In a three-stage lift mast, the middle stage's two rails are joined at the top by this part, and two cylinders lift the stage by it. Measure x rearward from the rails' front faces and y from the mast's centreline.

- Rails: channels 160 mm deep with 16 mm walls, outer faces at y = ±347, open sides inward.
- The inner stage is lowered in through the part. It needs y = ±303 back to x = 196, and the rails' channels must stay open for its rollers.
- Cylinder rods push up at x = 204, y = ±376. Each has an M12 thread in its end.
- Chain sheaves hang below at x = 227, y = ±285, and pull down 22 kN each.
- A fixed tie lies round it at the same level. Its edge is at y = ±390 to x = 168, at ±411 from x = 185 to 223, and at ±367 from x = 254. It closes at x = 292, or x = 280 within y = ±150.
- When down, the stage rests by this part on the fixed outer rails. These are the same channels at the same x, with their tops level with the middle rails' and their flanges reaching in to y = ±350.
- Nothing may stand above the fixed tie, which is 30 mm thick.
- 300 a year, indoor use.

The rods push outside the sheaves, so the bridge behind the inner stage bends: 22 kN x 91 mm = 2.0 kNm. At its narrowest, in the middle, the bridge is 78 mm wide. In 30 mm plate that gives 2.0e6 / (78 x 30² / 6) = 171 MPa. At 20 mm it would be 385 MPa, beyond the yield of S355, so I use the full 30 mm.

It is one U-shaped piece, plasma-cut from S355 and welded to the rails. Two arms lie along the rail tops and leave the channels open for the rollers. The opening clears the inner stage by 2 mm behind and 3 mm at the sides.

The outer edge follows the fixed tie with a 4 mm gap, so the plate can rise out of it. The rod holes are 13.5 mm and countersunk, which keeps the M12 heads flush with the top.

CAD program (CadQuery, mm):

```python
"""Top plate. The middle mast's top tie: both main rods lift it, and it lies on the outer rails when down.

Here x = 0 is 30 mm ahead of the rails' front faces, and z = 0 is the rails' tops.
"""

import cadquery as cq

RAIL_D = 160
RAIL_T = 16
RAIL_STEP = 58
MAST_X = 110
OUTER_Y = 405
MIDDLE_Y = OUTER_Y - RAIL_STEP
RAIL_FRONT, RAIL_REAR = MAST_X - RAIL_D / 2, MAST_X + RAIL_D / 2
TIE_T = 30
TIE_X = 322
TIE_GAP = 4
SHELF_REAR = 226
MAIN = (234, 376)


def both(half):
    return [(x, -y, *r) for x, y, *r in half] + half[::-1]


def plate(t, points):
    """A cut plate with a closed outline; a third number rounds that corner."""
    body = cq.Workplane("XY").polyline([p[:2] for p in points]).close().extrude(t)
    for x, y, r in (p for p in points if p[2:]):
        body = body.edges("|Z").edges(cq.selectors.NearestToPointSelector((x, y, t / 2))).fillet(r)
    return body


def top_seam(gap):
    """Half of the fixed tie's inner edge, moved inward by the gap to give the plate's outer edge."""
    side_y, bay_y, rear_y, rear = OUTER_Y - RAIL_T + 1 - gap, MAIN[1] + 35 - gap, 367 - gap, TIE_X - gap
    return [(RAIL_FRONT, side_y), (198 + gap / 2, side_y), (215 + gap / 2, bay_y, 10), (253 - gap / 2, bay_y, 10), (284 - gap / 2, rear_y, 10), (rear, rear_y, 10), (rear, 190), (rear - 12, 150)]


web, flange = MIDDLE_Y - RAIL_T, RAIL_REAR - RAIL_T + 3
opening = [(SHELF_REAR + 2, 306, 8), (flange, 306), (flange, web), (RAIL_FRONT, web)]

result = (
    plate(TIE_T, both(opening + top_seam(TIE_GAP)))
    .faces(">Z")
    .workplane(origin=(0, 0, TIE_T))
    .pushPoints([(MAIN[0], k * MAIN[1]) for k in (-1, 1)])
    .cskHole(13.5, 2 * 1.12 * 12, 90)
)
```
